Requirements for the pin that joins a motor's cable plug to its circuit board, 800,000 a year:

- The plug's contacts take a 0.64 square pin, 3 A rating; the motor draws 2.8 A.
- Heights count from the body's top surface. The plastic socket's floor runs from -1 to 0.4 and has a 0.6 square hole. The plug's pocket above it is open to 5.5, and the pin's tip must stay below that mouth.
- The board stands upright behind the pin. Its near face is 1.8 from the pin's axis, it is 0.8 thick, and its 1 mm hole lies at -1.9. The tail is soldered on the far side, where a metal wall stands 5 from the pin's axis.
- The pin is pushed in from below and must not be driven back out when the plug goes on.

The pin has to turn a right angle between plug and board. I blank it as a flat L from 0.64 brass C260 strip, so there is no bending step and both legs come out square. Tin over nickel suits both the solder and the plug's contacts. At 2.8 A the 0.41 mm² section carries 6.8 A/mm² over a few millimetres.

From the middle of the knee the upright leg is 6.4 long, so its tip ends at 4.5, 1 mm below the socket's mouth. The tail is 3.3 long: it passes the board by 0.7 for the solder and stays 1.7 from the metal wall. Both ends taper to half width, to find the contact and the hole.

Two barbs stand out 0.1 each side. They lie from -0.5 to 0.2, inside the socket's floor, with their square edges down, so they slide in from below and bite when the plug pushes the pin down. The knee is rounded R0.5.

CAD program (build123d, mm):

```python
"""Contact pin."""

from build123d import *

PIN = 0.64
PIN_KNEE = 0.5
PIN_UP = 6.4
PIN_BACK = 3.3
BARB, BARB_AT, BARB_L = 0.1, 1.4, 0.7


def pin_outline():
    """The corners of the flat, pointed L, as (back, up), from the middle of its knee. Two barbs bite into the housing's floor."""
    h, flank, point = PIN / 2, PIN, PIN / 4
    side = [(h, BARB_AT), (h + BARB, BARB_AT), (h, BARB_AT + BARB_L), (h, PIN_UP - flank), (point, PIN_UP)]
    return [(-h, -h), (PIN_BACK - flank, -h), (PIN_BACK, -point), (PIN_BACK, point), (PIN_BACK - flank, h),
            (h, h), *side, *[(-back, up) for back, up in reversed(side)]]


with BuildPart() as pin:
    with BuildSketch() as flat:
        Polygon(*pin_outline(), align=None)
        fillet(flat.vertices().sort_by_distance((0, 0, 0))[:2], PIN_KNEE)
    extrude(amount=PIN / 2, both=True)

result = pin.part
```
